A robot fingertip in hard plastic needs a soft gripping surface that a rental workshop can renew. We need 400 a year, plus spares.

The fingertip's datum is its joint axis, with z toward the tip and the palm toward -y. Its skin is a smooth oval through these sections (z: width, palm side y, back y): 31.7: 11.8, -6.6, 3.6; 39.2: 12.8, -11, 0.6; 46.7: 12.2, -14, -3.8; 53.7: 10.6, -15.6, -8. The last 8 mm are rounded to a dome. The plastic is 2.2 mm thick there and may be recessed to suit, but must keep 1.5 mm.

The finger presses 10 N near z = 45, and also picks up small things with its very end. Hands are oily at times.

Gripping happens on the palm side and at the very end, so the pad starts near z = 35 and runs over the dome. It is 1.2 mm thick throughout: 0.6 mm sits in a recess, whose edge takes the shear, and 0.6 mm stands proud so that rubber touches before plastic. The recess leaves 1.6 mm of the fingertip's wall.

NBR stands oil. The pad is pressed in a two-part mould, which is cheap enough for 400 a year. Its side edge slopes from y = -7 near the start to about -12 at the tip, and so stays on the palm side of the oval's widest line. The pad then has no undercut and lifts straight out of the mould. It is bonded with an adhesive that peels, so a worn one comes off by hand.

CAD program (CadQuery, mm):

```python
"""Medium tip pad."""

import math
import cadquery as cq

PAD_SINK = 0.6
PAD_PROUD = 0.6
MEDIUM = 56
TIP_L = 60  # the rows are those of the middle finger, and shrink along z for the others
TIP_ROWS = ((0, 15.4, -6.5, 8.2, 3.2, 2.8), (7, 15.2, -6.8, 7.6, 3.2, 2.8), (13, 13.6, -6.3, 6.4, 3, 2.6), (22, 12.6, -6.3, 5.2, 2.8, 2.5), (34, 11.8, -6.6, 3.6, 2.5, 2.4),
            (42, 12.8, -11, 0.6, 2.4, 2.3), (50, 12.2, -14, -3.8, 2.3, 2.3), (57.5, 10.6, -15.6, -8, 2.2, 2.2))
TIP_DOME = 8
TIP_PAD_Z = 37


def row_at(rows, z):
    """The sizes at z, on smooth curves that never overshoot the rows."""
    k = min(max(sum(r[0] <= z for r in rows) - 1, 0), len(rows) - 2)
    step = rows[k + 1][0] - rows[k][0]
    t, sizes = (z - rows[k][0]) / step, []
    for i in range(1, len(rows[0])):
        rates = [(b[i] - a[i]) / (b[0] - a[0]) for a, b in zip(rows, rows[1:])]
        slopes = [rates[0], *(2 * p * q / (p + q) if p * q > 0 else 0 for p, q in zip(rates, rates[1:])), rates[-1]]
        sizes.append((1 + 2 * t) * (1 - t) ** 2 * rows[k][i] + t * t * (3 - 2 * t) * rows[k + 1][i] + step * t * (1 - t) * ((1 - t) * slopes[k] - t * slopes[k + 1]))
    return sizes


def evenly(items, count, distance):
    """count + 1 tuples at equal steps along a fine run of tuples."""
    run = [0]
    for a, b in zip(items, items[1:]):
        run.append(run[-1] + distance(a, b))
    picked = []
    for s in (run[-1] * k / count for k in range(count + 1)):
        i = min(sum(r <= s for r in run), len(run) - 1)
        t = (s - run[i - 1]) / (run[i] - run[i - 1])
        picked.append(tuple(a + (b - a) * t for a, b in zip(items[i - 1], items[i])))
    return picked


def ring(z, left, right, front, back, *fullness):
    """A closed section of four superelliptic quarters."""
    x, y = (left + right) / 2, (front + back) / 2
    points = []
    for quarter, n in enumerate(fullness):
        fine = []
        for k in range(91):
            angle = math.radians(90 + 90 * quarter + k)
            c, s = math.cos(angle), math.sin(angle)
            r = (abs(c) ** n + abs(s) ** n) ** (-1 / n)
            fine.append((x + r * c * (right - x), y + r * s * (back - y), z))
        points += evenly(fine, 5, math.dist)[:-1]
    edge = cq.Edge.makeSpline([cq.Vector(*p) for p in points], periodic=True, parameters=list(range(len(points) + 1)))
    return cq.Wire.assembleEdges([edge])


def skin(rows, inset, dome):
    """The loft through the rows, or the one that lies inset under it; dome rounds its upper end over that depth."""
    rows = [(z, -w / 2, w / 2, front, back, m, n, n, m) for z, w, front, back, n, m in rows]
    low, high = rows[0][0], rows[-1][0] - inset
    fine = []
    for k in range(201):
        z = low + (high - low) * (1 - math.cos(math.pi * k / 200)) / 2
        sizes, ahead = row_at(rows, z), row_at(rows, z + 0.01)
        edges = [sizes[i] + (-1) ** i * inset * math.hypot(1, (ahead[i] - sizes[i]) / 0.01) for i in range(4)]
        into = max(1 - (high - z) / (dome - inset), 0)
        shrink = math.sqrt(max(1 - into ** 2, 0))
        middles = [(edges[0] + edges[1]) / 2] * 2 + [(edges[2] + edges[3]) / 2] * 2
        if shrink > 0.1:
            fine.append((z, *(m + (e - m) * shrink for e, m in zip(edges, middles)), *sizes[4:]))
    stations = evenly(fine, 2 * len(rows) + 12, lambda a, b: math.hypot(b[0] - a[0], max(abs(p - q) for p, q in zip(a[1:5], b[1:5]))))
    return cq.Workplane(obj=cq.Solid.makeLoft([ring(*s) for s in stations]))


def tip_skin(length, inset):
    rows = [(z * length / TIP_L, *sizes) for z, *sizes in TIP_ROWS]
    return skin(rows, inset, TIP_DOME)


def tip_pad_zone(length):
    """The region of a pad that is outlined from the side."""
    k = length / TIP_L
    start, lower, upper = (-25, (TIP_PAD_Z - 3) * k), (-5.6, (TIP_PAD_Z + 1.5) * k), (-10.4, 52 * k)
    outline = (
        cq.Sketch()
        .polygon([start, lower, upper, (-13, 61 * k), (-25, 62 * k), start])
        .vertices(cq.selectors.NearestToPointSelector((*lower, 0)))
        .fillet(4)
        .reset()
        .vertices(cq.selectors.NearestToPointSelector((*upper, 0)))
        .fillet(20)
        .reset()
    )
    return cq.Workplane("YZ").placeSketch(outline).extrude(20, both=True)


def make_medium_tip_pad():
    return (
        tip_skin(MEDIUM, -PAD_PROUD)
        .intersect(tip_pad_zone(MEDIUM))
        .cut(tip_skin(MEDIUM, PAD_SINK))
    )


result = make_medium_tip_pad()
```
